Near the floor, a tie must hold the two rear rails of a step ladder at their distance and survive a 50 N knock from a shoe at mid-span. It lies on the backs of the rails, centred 270 mm up the frame, where their outer faces are 504 mm apart and converge upward by 2.3° each; each rail offers a flange 22 mm wide and 1.6 mm thick. The ladder is sold at a low price, 20,000 a year, and has three shorter ties of the same kind further up.

A plain strip would do as a tie but not for the knock. Over 478 mm between rivet lines, 50 N gives 6 N m, and a flat 40 x 1.2 mm strip would see over 600 MPa. Folding its upper edge forward into a 14 mm lip brings this to about 107 MPa for very little metal, counting that the lipped strip also bends a little sideways.

It is made from 5052-H32 strip, which bends well. One stroke pierces the holes and crops the ends to the rails' flare, and the lip is folded afterwards. The other lengths can come from the same strip.

The lip stops 24 mm from each end, so it clears the 22 mm flanges and the strip lies flat on them. Small reliefs, 2.5 mm wide, separate the bend from these flat seats. Two 5 mm holes at each end, 20 mm apart, take blind rivets, so that each joint also resists turning.

CAD program (CadQuery, mm):

```python
"""Bottom cross member, drawn lying on its rear face.

The origin is the middle of that face, 270 mm up the frame; y runs up the frame and z forward.
"""

from math import cos, radians, sin, sqrt, tan
import cadquery as cq

LEFT, RIGHT = SIDES = -1, 1
HALF_WIDTH = 256  # over the front rails, at the floor
LEAN, REAR_LEAN, FLARE = 15, 17.5, 2.3
RIVET_LINE = 13  # from the outside of a web to the rivets in its flange
REAR_PINS = 17  # from the back of the rear rails to hinge and spreader pins
STRIP_WIDTH = 40
STRIP_T, STRIP_LIP, STRIP_BEND_R, STRIP_CORNER_R = 1.2, 14, 2, 2  # the upper edge is folded inward as a lip
LIP_BACK = 24  # from the ends, to clear the rear rails
RELIEF_WIDTH, RELIEF_DEPTH, RELIEF_R = 2.5, 4.5, 1
CROSS_MEMBERS, CROSS_RIVETS = (270, 875, 1803), 20  # a fourth lies flush with the rail heads
SPREADER_HEIGHT, FRONT_PIN = 1065, 40  # FRONT_PIN lies forward of the front rail's back
LINK_T = 3
FLARE_GAP = 0.35  # pins lie parallel to the hinge, so a washer meets a flared web at its rim
BLIND_HOLE = 5
LINK_WASHER_T, THIN_WASHER_T, KNEE_WASHER_T = 1.6, 1, 2
TAPER = tan(radians(FLARE))


def along(lean, x, height):
    """How far up a leaning frame a point lies, x in front of the frame's back and at a height over the floor."""
    return (height + x * sin(radians(lean))) / cos(radians(lean))


FRONT_PIN_Z, REAR_PIN_Z = along(-LEAN, FRONT_PIN, SPREADER_HEIGHT), along(REAR_LEAN, REAR_PINS, SPREADER_HEIGHT)
FRONT_LINK_Y = HALF_WIDTH - FRONT_PIN_Z * TAPER + FLARE_GAP + LINK_WASHER_T
REAR_LINK_Y = FRONT_LINK_Y + LINK_T + KNEE_WASHER_T
REAR_HALF_WIDTH = REAR_LINK_Y - THIN_WASHER_T - FLARE_GAP + REAR_PIN_Z * TAPER


def end(y):
    """Half the length of the strip, at y from its centre line."""
    return REAR_HALF_WIDTH - (CROSS_MEMBERS[0] + y) * TAPER


edge = STRIP_WIDTH / 2
lip = end(edge) - LIP_BACK
slot, floor = lip + RELIEF_WIDTH, edge - RELIEF_DEPTH
bend = STRIP_BEND_R + STRIP_T
root = edge - bend

# One end, from the lower edge to the root of the lip
corners = [(end(-edge), -edge), (end(edge), edge), (slot, edge), (slot, floor), (lip, floor), (lip, root)]
holes = [(side * (end(y) - RIVET_LINE), y) for side in SIDES for y in (-CROSS_RIVETS / 2, CROSS_RIVETS / 2)]

strip = (
    cq.Workplane("XY")
    .polyline(corners + [(-x, y) for x, y in reversed(corners)])
    .close()
    .extrude(STRIP_T)
)
strip = strip.edges("|Z").filter(lambda e: abs(e.Center().x) > slot + 1).fillet(STRIP_CORNER_R)
strip = (
    strip.edges("|Z")
    .filter(lambda e: abs(e.Center().x) < slot + 1 and abs(e.Center().y - root) > 0.1)
    .fillet(RELIEF_R)
)
strip = strip.pushPoints(holes).circle(BLIND_HOLE / 2).cutThruAll()

# The bend and the lip
folded = (
    cq.Workplane("YZ", origin=(-lip, 0, 0))
    .moveTo(root, 0)
    .threePointArc((root + bend / sqrt(2), bend - bend / sqrt(2)), (edge, bend))
    .lineTo(edge, STRIP_LIP)
    .lineTo(edge - STRIP_T, STRIP_LIP)
    .lineTo(edge - STRIP_T, bend)
    .threePointArc((root + STRIP_BEND_R / sqrt(2), bend - STRIP_BEND_R / sqrt(2)), (root, STRIP_T))
    .close()
    .extrude(2 * lip)
    .edges("|Y and >Z")
    .fillet(STRIP_CORNER_R)
)

result = strip.union(folded)
```
